A small belt drives the tilt reducer in a robot's wrist. We need the shaft between pulley and reducer. Datum: the mouth of the reducer's housing; plus is into the reducer.

- Pulley: bore 5.99 mm, D-shaped, its flat 2.5 mm from the axis, from −13.6 to −8.0. Pressed on.
- Main bearing: 6 x 13 x 5, from −3.2 to +1.8. Its inner ring is pressed on and locates the shaft.
- Wave generator: from +3 to +11, bore 6 mm with the same flat beyond +6, and an M3 set screw at +8.5.
- Tail bearing: bore 4 mm, from +11.5 to +15.5, in the reducer's slow output. It must let the shaft grow endwise.

Torque is 0.24 N m at peak (12 N m through 50 to 1), at up to 4620 rpm and reversing. The belt pulls 19 N net. Greased and sealed. 800 a year.

The torque is tiny for a 6 mm shaft: 16 × 240 / (π × 5.5³) = 7.3 MPa, counting only the 5.5 mm left at the flats. Fits decide this part, so I turn it from C45 and grind the journals.

The long journal is 6.005 mm, for a light press in both pulley and main bearing. An 8 mm collar from +1.8 to +3 separates bearing and wave generator, and gives each a shoulder.

The generator sits on a plain 6 mm length that ends at +11.2. The tail is 3.99 mm, so it slides in its bearing, and its shoulder stops 0.3 mm short of the ring. Heat can lengthen the shaft without loading the bearings.

Two milled flats, 0.5 mm deep and in line, drive pulley and generator. A standard 2 mm key would cut 1.2 mm into so thin a shaft. The set screw bears on the second flat and holds the generator endwise. The generator's own flat lies close on it and leaves no room for a burr, so the screw must have a brass tip; a plain steel one can mark the flat and jam the generator on the shaft.

The part in CadQuery (millimetres):

```python
"""J5 input shaft."""

import cadquery as cq

SLIDE, FLOAT = 0.01, 0.3  # play of a floating bearing on its journal, and along it
K5 = 0.005
FORK_GAP = 28.5
FORE_RIM = 33
FLAT = 0.5
LENGTH, TEETH, HUB = 19, 4, 7.5  # of the J5 reducer
MOUTH = 2  # depth of a reducer's pilot bore
BEARING = {"686": (6, 13, 5), "684": (4, 9, 4)}
BELT_WIDTH, BELT_HEIGHT = 4, 6.3
SPIGOT, COLLAR_END = MOUTH - 0.2, 3

d = BEARING["686"][0]
journal, _, long = BEARING["684"]
hub = LENGTH - HUB
pulley_z = FORK_GAP - FORE_RIM - BELT_HEIGHT  # the middle of the belt, along its reducer's axis
pulley_half = BELT_WIDTH / 2 + 0.8
outer, inner = pulley_z - pulley_half, pulley_z + pulley_half

c = 0.3  # chamfer of every outside edge
seat_r, collar_r, shaft_r, journal_r = (d + K5) / 2, (d + 2) / 2, d / 2, (journal - SLIDE) / 2
shoulder, tip = hub - FLOAT, hub + long


def flat(start, end):
    """The flat of a 6 mm shaft."""
    return (
        cq.Workplane("XY", origin=(3 - FLAT, 0, start))
        .box(1 + FLAT, 6, end - start, centered=(False, True, False))
    )


result = (
    cq.Workplane("XZ")
    .polyline([
        (0, outer),
        (seat_r - c, outer), (seat_r, outer + c),
        (seat_r, SPIGOT),
        (collar_r - c, SPIGOT), (collar_r, SPIGOT + c),
        (collar_r, COLLAR_END - c), (collar_r - c, COLLAR_END),
        (shaft_r, COLLAR_END),
        (shaft_r, shoulder - c), (shaft_r - c, shoulder),
        (journal_r, shoulder),
        (journal_r, tip - c), (journal_r - c, tip),
        (0, tip),
    ])
    .close()
    .revolve(360, (0, 0), (0, 1))
    .cut(flat(outer, inner))
    .cut(flat(MOUTH + TEETH, hub))
)
```
